The middle joint of a robot finger turns on a fixed, ground 3 mm pin (2.99 mm), and each of its two aluminium cheeks, 4.8 mm thick, needs a bearing on that pin. The finger's drive pulls off centre, so one side carries up to 320 N at peak while swinging slowly through about 90 degrees. A steel collar 5 mm across faces the cheek's outer side with 0.05 mm of play, so nothing may stand proud there; the cheek's end is rounded to a radius of 5.8 mm about the pin, and 40 bearings are used a year.

The load is high for the size, and the motion is slow and swinging, which suits bronze better than small balls. Using the whole cheek, the bush bears over 4.8 mm: 320 / (3 × 4.8) = 22 MPa, acceptable for greased phosphor bronze at peak.

It is turned with a body 5.02 mm across and 4.2 mm long, pressed 0.02 mm into a 5 mm hole. That leaves 3.3 mm of aluminium round it in the rounded end. A light press is enough, and it spares the cheek. The bore is turned to 3.03 mm and closes by about 0.01 on pressing, which leaves 0.03 mm on the pin.

The flange is 6.5 mm across and 0.6 mm thick. It lies flush in a recess, so the collar runs on bronze and not on the cheek.

The part in FreeCAD (millimetres):

```python
"""Middle joint bush."""

import FreeCAD as App
import Part
from FreeCAD import Vector

PRESS = 0.02  # interference of the bush's body in its hole
IN_THIN_WALL = (PRESS, 0.01)
PIN_D = 3
PIN_ROOM = 0.02  # a pin is bonded into one of its holes with retaining compound, and slips into the others
PIN_HOLE = PIN_D + PIN_ROOM
JOINT_BUSH_D = 5
JOINT_FLANGE_D = 6.5
JOINT_FLANGE = 0.6
MIDDLE_W = 28
MIDDLE_IN = 9.2


def flanged_bush(fitted_bore, outside, length, flange_d, flange, fit):
    """A flanged bush as it is turned: the flange's bearing side is z = 0, and the body runs to +z."""
    press, bore, taper = fit[0], fitted_bore + fit[1], 0.5
    body_r = (outside + press) / 2
    head = Part.makeCylinder(flange_d / 2, flange, Vector(0, 0, -flange))
    body = Part.makeCylinder(body_r, length - taper)
    lead_in = Part.makeCone(body_r, outside / 2 - 0.15, taper, Vector(0, 0, length - taper))
    hole = Part.makeCylinder(bore / 2, flange + length + 2, Vector(0, 0, -flange - 1))
    return head.multiFuse([body, lead_in]).removeSplitter().cut(hole)


result = flanged_bush(PIN_HOLE, JOINT_BUSH_D, MIDDLE_W / 2 - MIDDLE_IN - JOINT_FLANGE, JOINT_FLANGE_D, JOINT_FLANGE, IN_THIN_WALL)
Part.show(result)
```
